Lower body shell of a 200 g toy quadcopter. Positions are x/y from its centre, y to the nose, z above the floor, in mm.

- Canopy: rim at z 44, corners 0/57.5, ±20/54, ±38.6/37.6, ±38.6/23.6, ±26.6/8.5, ±15.2/−57, 0/−59.5; screws from below at ±25.5/15, ±19.5/45.5, 0/−49.
- Arms: 3.4 mm pins down to z 39.1 at ±29.4/29.4, ±33.9/33.9, ±17.3/−17.3, ±26.5/−26.5, each pulling up to 40 N; undersides at z 41; where they cross the shell's wall they are about 12.4 mm wide in front and 13.8 at the rear.
- Board frame: underside z 39.8, 2.1 mm holes at ±20/4.
- Skids: screwed from below at ±25/35, z 29, and ±19.1/−12, z 33; legs leave 27° forward and 45° back.
- Battery: slides in from the tail, 27.8 wide, z 24.8 to 39.6, front at y 45.4. Under it, a tooth 8 wide, 1.3 deep, rear face y −25, and a rib 1.2 × 1.3 at x 11.
- Plug: 12 × 4 at 0/48.9, down to z 31.
- Screws, also those that go up into the arm pins: 1.7 mm thread-forming, heads 3.2 across and 1.4 high.

30,000 yearly.

Everything but the screws and skids comes from above or from the tail, so I mould an open ABS tray with 1 mm walls and a battery trough in its middle. The trough is open on top, so the core draws straight up and no long side core is needed.

The trough is 28.3 mm wide at its floor, about 0.4 mm clear of the battery on each side. A groove for the off-centre rib centres the battery and refuses it the wrong way round. A tongue of the floor, 14 mm wide and 1.1 mm thick, has a window that catches the tooth; a tab at its end lets a thumb press it down.

The arm pins stand in 3.5 mm sockets on pillars. The rear outer pair lies outside the tray's wall, so a hollow saddle reaches out under each, stiffened by a cross wall and two ribs.

The skid bosses have short spigots for sideways loads. Two cheeks centre the plug, and their lips stop the battery.

The model, in CadQuery:

```python
"""Belly."""

import math
import cadquery as cq

ROTOR_XY = 85
ARM_REACH = ROTOR_XY * math.sqrt(2)
ROTORS = {"front left": (135, 53, -1), "front right": (45, 308, 1), "rear right": (-45, 43, -1), "rear left": (-135, 319, 1)}
WALL = 1
DRAFT = 1
PLAY = 0.1
SEAM_Z = 44
PILOT_D = 1.35
CLEAR_D = 1.9
BOSS_D = 3.7
WELL_D = 3.5
BODY_OUTLINE = [(0, 57.5, 60), (20, 54, 14), (38.6, 37.6, 6), (38.6, 23.6, 6), (26.6, 8.5, 8), (15.2, -57, 6.5), (0, -59.5, 36)]
PEG_D = 2
BELLY_LEAN, TRAY_Z, TRAY_END_Y = 10, 33, -28
FRAME_Z, FRAME_T, RIB_T = 39.8, 1.2, 1.2
FRAME_TOP = FRAME_Z + FRAME_T
SHELL_SCREWS = [(25.5, 15, 29.5), (-25.5, 15, 29.5), (19.5, 45.5, TRAY_Z), (-19.5, 45.5, TRAY_Z)]  # x, y, mouth of the well
SHELL_SEAT_Z, TAIL_SCREW_Y, TAIL_SEAT_Z, TAIL_BOSS_Z = 38.5, -49, 41.4, 42.6
BAY_HALF, BAY_FLOOR_Z, BAY_FRONT_Y, BAY_WALL = 14.15, 24.6, 51, 1.1
FRAME_PEGS = [(20, 4), (-20, 4)]
LATCH_W, LATCH_ROOT_Y, LATCH_Y, LATCH_TAB_W, LATCH_TAB_Z = 14, -8, -25.2, 9, 20.1
TOOTH_W = 8
KEY_X, KEY_W, KEY_H = 11, 1.2, 1.3
PACK_Z = 24.8
PACK_FRONT_Y = 45.4
PLUG_W = 12
BOARD_Y = 17
BOARD_HOLES = [(sx * 14, sy * 22) for sx in (-1, 1) for sy in (-1, 1)]
ARM_ROOT = {"front": 82, "rear": 99}
ARM_KINK, ARM_NECK, ARM_RISE = 49, 19, 3.5
ARM_HALF, ARM_FLARE = 4.2, 0.03
ARM_DOWN, ARM_BEVEL = 3, 1.2
ROOT_SCREWS_AT = {"front": (78.7, 72.3), "rear": (95.7, 82.7)}
SPIGOT_D, SPIGOT_Z, ROOT_SEAT_Z = 3.4, 39, 37.6
SADDLE_HALF, SADDLE_KNEE, SADDLE_SLOPE = 6.4, 88.7, 22
POD_DRAFT = 2
SKID_FEET = [(25, 35, 29), (19.1, -12, TRAY_Z)]  # where the pads meet the belly
SKID_HEEL = 8
SKID_SPIGOT_H = 1.4
SKID_KNEES = [(58.8, 52, 12.5), (56.5, -50, 14)]


def tan(degrees):
    return math.tan(math.radians(degrees))


def polar(r, degrees):
    return r * math.cos(math.radians(degrees)), r * math.sin(math.radians(degrees))


def post(x, y, z_tip, z_root, d, draft=DRAFT):
    """A round boss or core pin, d across at its tip and wider toward its root."""
    length = abs(z_root - z_tip)
    at, way = cq.Vector(x, y, z_tip), cq.Vector(0, 0, math.copysign(1, z_root - z_tip))
    if draft:
        return cq.Workplane(obj=cq.Solid.makeCone(d / 2, d / 2 + length * tan(draft), length, at, way))
    return cq.Workplane(obj=cq.Solid.makeCylinder(d / 2, length, at, way))


def pin(x, y, z0, z1, d):
    return post(x, y, z0, z1, d, 0)


def pilot(x, y, z_mouth, z_floor):
    """The cored hole for a skid's screw."""
    return post(x, y, z_floor, z_mouth, PILOT_D - 0.05, 0.7)


def rib(x, y, z_tip, z_root, length, width, heading=0, draft=DRAFT):
    """A rib or slot, length by width at its tip and wider toward its root."""
    growth = 2 * abs(z_root - z_tip) * tan(draft)
    return (
        cq.Workplane(cq.Plane((x, y, z_tip), (*polar(1, heading), 0), (0, 0, 1)))
        .rect(length, width)
        .workplane(offset=z_root - z_tip)
        .rect(length + growth, width + growth)
        .loft(ruled=True)
    )


def slab(x0, x1, y0, y1, z0, z1):
    return cq.Workplane("XY", origin=(x0, y0, z0)).box(x1 - x0, y1 - y0, z1 - z0, centered=False)


def rounded(corners, z):
    """The closed wire through corners (x, y, radius) at height z."""
    face = cq.Face.makeFromWires(cq.Wire.makePolygon([cq.Vector(x, y, z) for x, y, r in corners], close=True))
    for x, y, r in corners:
        if r:
            point = cq.Vector(x, y, z)
            corner = min(face.Vertices(), key=lambda v: (v.Center() - point).Length)
            face = face.fillet2D(r, [corner])
    return face.outerWire()


def outline(half, z, inset=0):
    """The wire of a symmetric outline at height z, with each side moved in by inset."""
    corners = [*half, *[(-x, y, r) for x, y, r in half[-2:0:-1]]]
    points = [cq.Vector(x, y, 0) for x, y, r in corners]
    ways = [(b - a).normalized() for a, b in zip(points, points[1:] + points[:1])]
    moved = []
    for k, point in enumerate(points):
        before, after = ways[k - 1], ways[k]
        turn = before.cross(after).z
        if abs(turn) > 1e-6:
            p = point + (before - after) * (inset / turn)
            moved.append((p.x, p.y, corners[k][2]))
    return rounded(moved[::-1], z)


def ruled(*wires):
    return cq.Workplane(obj=cq.Solid.makeLoft(list(wires), True))


def placed(part, location):
    return cq.Workplane(obj=part.val().moved(location))


ARMS = [cq.Location((0, 0, 0), (0, 0, 1), heading) * cq.Location((ARM_REACH, 0, 0)) for heading, blades, hand in ROTORS.values()]
ARM_KINDS = [name.split()[0] for name in ROTORS]


def seam_z(inboard):
    """Height of an arm's seam."""
    return SEAM_Z + ARM_RISE * min(max((ARM_KINK - inboard) / (ARM_KINK - ARM_NECK), 0), 1)


def arm_half(inboard):
    return ARM_HALF + ARM_FLARE * inboard


def on_arm(arm, x, y, z):
    return tuple(round(v, 2) for v in (arm * cq.Location((x, y, z))).toTuple()[0])


ROOT_SCREWS = [on_arm(arm, -inboard, 0, 0)[:2] for arm, kind in zip(ARMS, ARM_KINDS) for inboard in ROOT_SCREWS_AT[kind]]
SADDLE_SCREWS = ROOT_SCREWS[5::2]  # the rear arms' outer screws
SKID_HEADINGS = [math.degrees(math.atan2(knee[1] - foot[1], knee[0] - foot[0])) for foot, knee in zip(SKID_FEET, SKID_KNEES)]


def arm_bar(root, inset=0, past=0, tip=13):
    """The lower half of an arm's bevelled bar; with inset, the room in it."""
    height = ARM_DOWN - inset
    bevel = ARM_BEVEL - inset / 2
    sections = []
    for inboard in (root, ARM_KINK, ARM_NECK, tip):
        half = arm_half(inboard) - inset
        lean = half - (height - bevel) * tan(POD_DRAFT)
        right = [(half + past * tan(POD_DRAFT), -past), (lean, height - bevel), (lean - bevel, height)]
        points = [cq.Vector(-inboard, s * y, seam_z(inboard) - z) for s, run in ((1, right), (-1, right[::-1])) for y, z in run]
        sections.append(cq.Wire.makePolygon(points, close=True))
    return ruled(*sections)


def arm_notches():
    """The ways of the four arms through the belly's wall. An arm lies on the floor of its notch."""
    return [
        placed(
            arm_bar(ARM_ROOT[kind] + 1, -PLAY, past=0.5).intersect(slab(-110, 20 - ARM_ROOT[kind] + 6, -9, 9, 30, 60)),
            arm * cq.Location((0, 0, PLAY)),
        )
        for arm, kind in zip(ARMS, ARM_KINDS)
    ]


def belly_plan(z, inset=0):
    return outline(BODY_OUTLINE, z, inset + (SEAM_Z - z) * tan(BELLY_LEAN))


def belly_tray(inset=0, past=0):
    """The belly's tray, shallow under the tail; with inset, the room in it."""
    tray = ruled(belly_plan(TRAY_Z + inset, inset), belly_plan(SEAM_Z + past, inset))
    step = inset * FRAME_T / WALL
    return tray.cut(rib(0, TRAY_END_Y + step - 20, FRAME_Z + step, BAY_FLOOR_Z - 5, 80, 40))


def bay_room():
    """The battery's tunnel, open toward the tail."""
    end = TRAY_END_Y - 0.1
    return rib(0, (BAY_FRONT_Y + end) / 2, BAY_FLOOR_Z, SEAM_Z + 1, 2 * BAY_HALF, BAY_FRONT_Y - end, draft=0.6)


def key_groove():
    """The groove in the bay's floor for the pack's rib, with a flared mouth."""
    half, mouth = KEY_W / 2 + PLAY, TRAY_END_Y - 0.1
    floor, height = PACK_Z - KEY_H - 0.4, KEY_H + 1
    right = [(0, PACK_FRONT_Y, 0), (half, PACK_FRONT_Y, 0), (half, mouth + 3, 0), (half + 0.4, mouth, 0), (0, mouth, 0)]
    return ruled(outline(right, floor), outline(right, floor + height, -height * tan(DRAFT))).translate((KEY_X, 0, 0))


def saddle(inset=0, past=0):
    """The belly's bracket under a rear arm, in the arm's place; with inset, the room in it."""
    tip, top, half = -ROOT_SCREWS_AT["rear"][1], SEAM_Z - ARM_DOWN + past, SADDLE_HALF - inset
    sections = []
    for z in (TRAY_Z + inset, top):
        lean = (SEAM_Z - ARM_DOWN - z) * tan(POD_DRAFT)
        right = [
            (-ARM_REACH + 12, half - lean, 0),
            (-SADDLE_KNEE, half - lean, 0),
            (tip + 3.4 - inset - lean, 2.6 - 0.65 * (inset + lean), 2.5 - inset),
        ]
        sections.append(rounded([*[(x, -y, r) for x, y, r in right], *right[::-1]], z))
    slope = tan(SADDLE_SLOPE)
    below = cq.Workplane(cq.Plane((-SADDLE_KNEE, 0, TRAY_Z + inset), (1, 0, slope), (-slope, 0, 1))).rect(100, 100).extrude(-50)
    return ruled(*sections).cut(below)


def saddles(inset=0, past=0):
    """Both brackets, from the bay's wall outward."""
    bay_slab = slab(-BAY_HALF - 0.7, BAY_HALF + 0.7, -60, 60, BAY_FLOOR_Z, SEAM_Z + 2)
    return [placed(saddle(inset, past), arm).cut(bay_slab) for arm in ARMS[2:]]


def belly_wells():
    """The wells that sink the heads of the shell screws and the arms' root screws."""
    return [*[post(x, y, SHELL_SEAT_Z, mouth - 1, WELL_D, 0.7) for x, y, mouth in SHELL_SCREWS], post(0, TAIL_SCREW_Y, TAIL_SEAT_Z, FRAME_Z - 1, WELL_D),
            *[post(x, y, ROOT_SEAT_Z, TRAY_Z - 1, WELL_D, 0.7) for x, y in ROOT_SCREWS]]


bottom, front, mouth_y, inside = BAY_FLOOR_Z - BAY_WALL, BAY_FRONT_Y + BAY_WALL, TRAY_END_Y + 0.4, belly_tray(WALL / 2)


def web(x, y, top):
    """Ties a boss to the bay and to the outer wall."""
    return rib(math.copysign(BAY_HALF + 0.6 + 12, x), y, top, TRAY_Z + 0.3, 24, RIB_T).intersect(inside)


bay = (
    rib(0, (front + mouth_y) / 2, bottom, TRAY_Z + 0.5, 2 * (BAY_HALF + BAY_WALL), front - mouth_y)
    .faces("<Z")
    .edges("not <Y")
    .chamfer(0.4)
)
# A keel houses the groove that keys and centres the pack
bay = bay.union(rib(KEY_X, (PACK_FRONT_Y + WALL + mouth_y) / 2 + 0.1, PACK_Z - KEY_H - 0.4 - WALL, bottom + 0.2, KEY_W + 2.4, PACK_FRONT_Y + WALL - mouth_y - 0.2, draft=3))

belly = belly_tray().union(bay).cut(belly_tray(WALL, 1)).cut(bay_room()).cut(key_groove())

# Under each rear arm a saddle carries the outer root screw and the skid's heel; a cross wall stiffens it, and two ribs tie it to the bay
for bracket in saddles():
    belly = belly.union(bracket.cut(inside))
for room in saddles(WALL, 1):
    belly = belly.cut(room)
for arm in ARMS[2:]:
    belly = belly.union(placed(rib(-SADDLE_KNEE - 0.8, 0, FRAME_Z, TRAY_Z + 0.3, RIB_T, 2 * SADDLE_HALF - 1.4, draft=0.6), arm))
    for side in (1, -1):
        tie = placed(rib(-SADDLE_KNEE - 10, side * (SADDLE_HALF - 0.8), FRAME_Z, TRAY_Z + 0.3, 20, RIB_T, draft=0.6), arm)
        belly = belly.union(tie.intersect(inside).cut(slab(-BAY_HALF - 0.7, BAY_HALF + 0.7, -60, 60, BAY_FLOOR_Z, SEAM_Z)))
belly = belly.cut(slab(-40, 40, TRAY_END_Y + 1.3, 0, FRAME_Z, SEAM_Z).intersect(belly_tray(WALL + 0.05, 1)))

# Wells for the shell screws; the pair at the waist stands out below the tray
for x, y, mouth in SHELL_SCREWS:
    belly = belly.union(post(x, y, FRAME_Z, TRAY_Z + 0.5, WELL_D + 2))
    if mouth < TRAY_Z:
        belly = belly.union(post(x, y, mouth, TRAY_Z + 0.5, WELL_D + 2.4))
    belly = belly.cut(pin(x, y, mouth - 1, FRAME_Z, CLEAR_D))
belly = belly.union(post(0, TAIL_SCREW_Y, TAIL_BOSS_Z, FRAME_Z + 0.5, WELL_D + 2))
belly = belly.cut(pin(0, TAIL_SCREW_Y, FRAME_Z, TAIL_BOSS_Z, CLEAR_D))

# Each arm's two spigots stand in the sockets of two pillars, and are screwed down there
for x, y in ROOT_SCREWS:
    if (x, y) in SADDLE_SCREWS:
        belly = belly.union(post(x, y, FRAME_TOP, TRAY_Z + 0.3, WELL_D + 2.4).intersect(saddles(WALL / 2, 1)[x < 0]))
    else:
        pillar = post(x, y, FRAME_Z, TRAY_Z + 0.3, WELL_D + 2.1)
        belly = belly.union(pillar.intersect(inside) if y > 0 else pillar.cut(bay_room()))
for arm, (x, y) in zip(ARMS, ROOT_SCREWS[:4:2]):  # a web ties the front pillars to the wall, and another to the bay
    belly = belly.union(placed(rib(-ROOT_SCREWS_AT["front"][1], 0, FRAME_Z - 0.4, TRAY_Z + 0.3, 12, RIB_T), arm).intersect(inside))
    belly = belly.union(rib((x + math.copysign(BAY_HALF + 0.6, x)) / 2, y, FRAME_Z - 0.4, TRAY_Z + 0.3, abs(x) - BAY_HALF - 0.6, RIB_T))

# Bosses, spigots and heel ribs for the skids
for side in (1, -1):
    for (x, y, z), heading in zip(SKID_FEET, SKID_HEADINGS):
        top = max(z + 6.6, TRAY_Z + 4)
        belly = belly.union(post(side * x, y, top, TRAY_Z + 0.3, BOSS_D).intersect(inside))
        if z < TRAY_Z:
            dx, dy = polar(SKID_HEEL / 2, heading)
            belly = (
                belly.union(web(side * x, y, top - 0.4))
                .union(post(side * x, y, z, TRAY_Z + 0.5, BOSS_D + 1))
                .union(rib(side * (x + dx), y + dy, z, TRAY_Z + 0.5, SKID_HEEL, 1.6, side * heading))
            )
        belly = belly.union(post(side * x, y, z - SKID_SPIGOT_H, z + 0.3, SPIGOT_D, 4))
        belly = belly.cut(pilot(side * x, y, z - SKID_SPIGOT_H, z + 5.6))

# Ribs on the bay's walls carry the frame under the board's posts, and two pegs locate it
for x, y in BOARD_HOLES:
    start, end = (y + BOARD_Y - 3 if y > 0 else TRAY_END_Y + 0.6), y + BOARD_Y + 3
    belly = belly.union(rib(math.copysign(BAY_HALF + 0.95, x), (start + end) / 2, FRAME_Z, TRAY_Z + 0.3, RIB_T, end - start, draft=0.6))
for x, y in FRAME_PEGS:
    belly = (
        belly.union(post(x, y, FRAME_Z, TRAY_Z + 0.3, PEG_D + 0.6))
        .union(pin(x, y, FRAME_Z, FRAME_TOP, PEG_D))
        .union(post(x, y, FRAME_TOP + 0.6, FRAME_TOP, PEG_D - 1.2, 45))
    )
for x, y in ROOT_SCREWS:
    belly = belly.cut(pin(x, y, TRAY_Z - 1, SPIGOT_Z, CLEAR_D)).cut(post(x, y, SPIGOT_Z, FRAME_TOP, SPIGOT_D + PLAY, 2))
for well in belly_wells():
    belly = belly.cut(well)

# Pocket for the battery plug: two cheeks that centre it, with lips that stop the pack
cheek, lips = PLUG_W / 2 + 0.8, PACK_FRONT_Y + 0.75
for side in (1, -1):
    belly = belly.union(rib(side * cheek, (lips + BAY_FRONT_Y) / 2 + 0.05, FRAME_Z - 5, BAY_FLOOR_Z - 0.5, RIB_T, BAY_FRONT_Y - lips + 0.9, draft=0.6))
    belly = belly.union(rib(side * (cheek - 1), lips, FRAME_Z - 5, BAY_FLOOR_Z - 0.5, 2.6, RIB_T, draft=0.6))

# The battery's latch: a tongue of the floor, whose window catches the pack's tooth square. A thumb on its tab frees the pack
for side in (1, -1):
    belly = belly.cut(slab(side * (LATCH_W + 1.2) / 2 - 0.6, side * (LATCH_W + 1.2) / 2 + 0.6, TRAY_END_Y - 1, LATCH_ROOT_Y, bottom - 1, BAY_FLOOR_Z + 1))
belly = belly.cut(slab(-TOOTH_W / 2 - 0.4, TOOTH_W / 2 + 0.4, LATCH_Y, LATCH_Y + 4.6, bottom - 1, BAY_FLOOR_Z + 1))
belly = belly.union(rib(0, mouth_y + 0.8, LATCH_TAB_Z, bottom + 0.2, LATCH_TAB_W, 1.2))

# vents under the battery
belly = belly.cut(cq.Workplane("XY", origin=(-2, 19, bottom)).rarray(1, 7, 1, 7).slot2D(19, 4.4).extrude(BAY_WALL))
# windows lighten the floor over the battery's tail
belly = belly.cut(cq.Workplane("XY", origin=(0, -37.5, FRAME_Z)).rarray(13, 1, 2, 1).rect(10, 14).extrude(FRAME_T).edges("|Z").fillet(2))
for notch in arm_notches():
    belly = belly.cut(notch)

result = belly
```
